A swinging catch keeps a 250 kg truck battery from rolling out of its bay. This part stands on the bay's shelf, outside the catch, and carries its pivot. Datum: the pivot's axis; x toward the wall on which the catch leans, heights from the shelf.
- Pivot: shoulder screw, 8 mm in diameter and 10 mm long under its head, with a 1.8 mm shim, 11 mm above the shelf
- Catch: 20 mm wide, leaning at 45° when shut
- The battery's underside passes 24 mm above the shelf when it is drawn out over this part
- Load: the battery pushes outward at that height, with 350 N in bends and up to 1 kN in shocks
- 150 a year

The battery has to roll over the lug and, when shut in, has to be held by it. So the lug is as high as it can be: 22 mm, which leaves 2 mm under the battery and backs the catch almost up to where it is pushed.

It is a block of 8 mm S355 plate, 60 mm long. With the shim that makes 9.8 mm, so the 10 mm shoulder keeps 0.2 mm of play and the catch swings freely. Rolled plate can be 0.3 mm thicker and would then clamp the catch, so the shim is picked to suit the plate. The hole is 8.1 mm. On the leaning side the lug reaches 35 mm, since the catch covers up to 25 mm at the lug's top edge; on the other side it reaches 25. The upper corners are chamfered 4 mm.

A shock of 1 kN at 24 mm bends the foot with 24 N m: 38 MPa over 60 x 8 mm. It is laser-cut, drilled and welded to the shelf.

A bead on the outer side alone would be bent open at its root, so the lug is welded on both faces. The catch turns against the inner face, 1 mm above the shelf at the pivot, and lies along the shelf on the other side when open; a bead in those places would jam it. On the leaning side, from 10 mm off the pivot, it stays over 6 mm above the shelf. So the inner face has a fillet of 3 mm throat, 4.2 mm high, from 10 to 35 mm on that side only. The outer face has the same fillet from each end to 10 mm from the pivot, which keeps it clear of the shim. On the leaning side the two meet round the lug's end, so that the short inner one has only one free end. In a shock the 24 N m, over the 8 mm between the faces, put 3 kN on the inner fillet: 40 MPa over 25 x 3 mm. If only the foot above that fillet is counted, it bears 90 MPa over 25 x 8 mm.

The model below is the lug as it is cut and drilled. The fillets are laid when it is welded to the shelf, so they are noted there and not drawn, as is the choice of the shim.

The model, in build123d:

```python
"""Catch lug."""

import math
from collections import namedtuple
from functools import cache
from build123d import *

def tan(degrees):
    return math.tan(math.radians(degrees))


DOWN = (0, 0, -1)
END_STOP_T = 8
CATCH_W = 20
CATCH_UP = CATCH_W / 2 + 1
Bore = namedtuple("Bore", "at along d depth tap tap_depth pitch sink ream", defaults=(0, 0, 0, 0, 0))


def half_section(points):
    """The face through (diameter, z) points that is revolved about Z."""
    with BuildSketch(Plane.XZ) as face:
        with BuildLine():
            Polyline(*[(d / 2, z) for d, z in points], close=True)
        make_face()
    return face.sketch


def drill(holes):
    for hole in holes:
        tip = hole.d / 2 / tan(59)
        wide, length = hole.tap or hole.ream or hole.d, hole.tap_depth or hole.depth
        mouth = [(hole.sink, -1), (hole.sink, 0), (wide, (hole.sink - wide) / 2)] if hole.sink else [(wide, -1)]
        foot = [(hole.d, length), (hole.d, hole.depth)] if hole.tap else []
        cutter = Solid.revolve(half_section([(0, -1), *mouth, (wide, length), *foot, (0, hole.depth + tip)]).face(), 360, Axis.Z)
        add(Plane(hole.at, z_dir=hole.along) * cutter, mode=Mode.SUBTRACT)


def span(u0, u1, v0, v1, radius=0, mode=Mode.ADD):
    with Locations(((u0 + u1) / 2, (v0 + v1) / 2)):
        RectangleRounded(u1 - u0, v1 - v0, radius, mode=mode) if radius else Rectangle(u1 - u0, v1 - v0, mode=mode)


CATCH_LUG_HOLES = [Bore((0, CATCH_UP, END_STOP_T), DOWN, 8.1, END_STOP_T + 1)]


# Welded to the shelf with fillets of 3 mm throat, not drawn: on the catch's side (z = 8) from x = 10 to 35 only, as the catch needs the rest,
# on round that end, and on the outer side (z = 0) from each end to 10 mm from the pivot.
# The shim under the screw's head is picked so that plate and shim make 9.8 mm.
@cache
def make_catch_lug():
    """It backs the catch, and is low enough for the battery to pass over it. Drawn lying flat: y is the height above the shelf."""
    with BuildPart() as lug:
        with BuildSketch() as flat:
            span(-25, 35, 0, 2 * CATCH_UP)
            chamfer(flat.vertices().group_by(Axis.Y)[-1], 4)
        extrude(amount=END_STOP_T)
        drill(CATCH_LUG_HOLES)
    return lug.part


result = make_catch_lug()
```
